A shear's electrical cabinet hangs on the outside of its left side frame, seen from the front, and this part forms the back and both side walls, open outward, away from the frame, for a door 560 mm wide and 850 mm high. From the lower front corner on the frame, x runs outward, y rearward and z up; floor and roof are separate sheets 195 mm deep, the door's foam strip has its face at x = 210, two hinges sit on the front wall at z = 143 and 703, and the frame behind ends at y = 470 near the bottom. Cables pass at y = 340, z = 755 through the back (M25 gland) and at x = 44, z = 635 through the front wall (40 mm grommet), two vents need 124 mm square openings, about 100 W must leave, dust must stay out, and 60 a year are built.

Dust decides the edge that meets the door. Each side wall turns inward for 25 mm and then outward again as a lip that ends at x = 212, so it presses 2 mm into the door's foam. The same folds stiffen the opening.

One sheet of 2 mm DC01 makes back, sides, rims and lips with six bends, so the long upright corners have no seams. Rims and lips are trimmed back at top and bottom, where floor and roof bring their own. Those two are welded in.

Four 11 mm holes in the back take M10 screws, at y = 45 and 330, where the frame stands behind them at top and bottom. An 8.5 mm hole takes the earth screw.

Both vent openings are in the rear wall, at z = 130 and 720, so cool air enters low and a fan draws warm air out high. Holes of 6.4 mm for the hinges' press-in nuts, and those for gland and grommet, are cut by laser before bending.

The part in OpenSCAD (millimetres):

```openscad
// Cabinet shell. The origin is the lower front corner on the frame; outward is -x here, so the lip's end at x = 212 in the text is x = -212.

$fn = 96;
eps = 0.01;

CABINET_D = 195;
CABINET_W = 560;
CABINET_H = 850;
CABINET_T = 2;
CABINET_RIM = 25;
CABINET_SCREWS = [for (y = [45, 330], z = [45, 815]) [y, z]];
DOOR_D = 22;
HINGE_Z = [143, 703];
HINGE_SCREWS = [13, 24];
VENT_Z = [130, 720];
VENT_CUT = 124;
SEAL_T = 6;
SEAL_SQUEEZE = 2;
EARTH_AT = [18, 390];
PLATE_T = 2;
PLATE_OFF = 15;
WIRE_W = 25;
LANE_V = [115, 325, 505, 635];
MOTOR_GLAND_D = 25;
MOTOR_GLAND_U = -60;
MOTOR_GLAND_V = 755;
GROMMET_HOLE = 40;
CLINCH_HOLE = 6.4;  // at the hinges

DOOR_X = -CABINET_D - 1 - DOOR_D;
HINGE_X = -CABINET_D - 0.5;
LIP_X = DOOR_X + CABINET_T + SEAL_T - SEAL_SQUEEZE;
RIM_SECTION = [
    [LIP_X, CABINET_RIM - CABINET_T],
    [-CABINET_D, CABINET_RIM - CABINET_T],
    [-CABINET_D, 0]
];
END_RIM_L = CABINET_W - 2 * CABINET_RIM + 5 * CABINET_T;  // of floor and roof, between the side walls' rims
PLATE_X = -CABINET_T - PLATE_OFF - PLATE_T;
MOTOR_PORT = [CABINET_W / 2 - MOTOR_GLAND_U, MOTOR_GLAND_V];

function unit(v) = v / norm(v);
function left_of(v) = [-v.y, v.x];

// The points of a square corner at p, rounded by r.
function corner(before, p, after, r) =
    let (u = unit(before - p), v = unit(after - p))
    [for (k = [0 : $fn / 4])
        let (a = 360 * k / $fn)
        p + r * (u + v - v * cos(a) - u * sin(a))];

// A polygon; a third number rounds that corner.
module outline(points) {
    n = len(points);
    xy = [for (p = points) [p.x, p.y]];
    polygon([for (i = [0 : n - 1])
        each points[i].z > 0
            ? corner(xy[(i + n - 1) % n], xy[i], xy[(i + 1) % n], points[i].z)
            : [xy[i]]]);
}

// The section of a bent sheet: the points run along one face, and the metal lies to their left.
module folded(points, thickness, radius) {
    last = len(points) - 1;
    normals = [for (i = [0 : last - 1]) left_of(unit(points[i + 1] - points[i]))];
    near = [for (i = [0 : last])
        let (turn = i == 0 || i == last ? 0 : cross(normals[i - 1], normals[i]))
        [points[i].x, points[i].y, turn == 0 ? 0 : turn > 0 ? radius + thickness : radius]];
    far = [for (i = [last : -1 : 0])
        let (
            before = normals[max(i - 1, 0)],
            after = normals[min(i, last - 1)],
            turn = cross(before, after),
            other = points[i] + (before + after) * thickness / (1 + before * after)
        )
        [other.x, other.y, turn == 0 ? 0 : turn > 0 ? radius : radius + thickness]];
    outline(concat(near, far));
}

// Holes through the wall at x = 0, at [y, z].
module back_holes(points, diameter)
    for (p = points)
        translate([eps, p.x, p.y])
            rotate([0, -90, 0])
                cylinder(d = diameter, h = CABINET_T + 2 * eps);

// Holes through the wall at y = 0, at [x, z].
module side_holes(points, diameter)
    for (p = points)
        translate([p.x, -eps, p.y])
            rotate([-90, 0, 0])
                cylinder(d = diameter, h = CABINET_T + 2 * eps);

module shell() {
    side = concat(RIM_SECTION, [[0, 0]]);
    section = concat(side, [for (i = [len(side) - 1 : -1 : 0]) [side[i].x, CABINET_W - side[i].y]]);

    difference() {
        translate([0, 0, CABINET_T])
            linear_extrude(CABINET_H - 2 * CABINET_T)
                folded(section, CABINET_T, CABINET_T);

        for (z = [0, CABINET_H])
            translate([LIP_X - eps, (CABINET_W - END_RIM_L) / 2, z - CABINET_RIM])
                cube([CABINET_T - CABINET_D - LIP_X + 2 * eps, END_RIM_L, 2 * CABINET_RIM]);

        back_holes(CABINET_SCREWS, 11);
        back_holes([EARTH_AT], 8.5);
        back_holes([MOTOR_PORT], MOTOR_GLAND_D + 0.5);
        side_holes([[PLATE_X - WIRE_W, LANE_V[3]]], GROMMET_HOLE);
        side_holes([for (z = HINGE_Z, v = [-0.5, 0.5])
            [HINGE_X + HINGE_SCREWS[0], z + v * HINGE_SCREWS[1]]], CLINCH_HOLE);

        for (z = VENT_Z)
            translate([-(CABINET_D + VENT_CUT) / 2, CABINET_W - CABINET_T - eps, z - VENT_CUT / 2])
                cube([VENT_CUT, CABINET_T + 2 * eps, VENT_CUT]);
    }
}

shell();
```
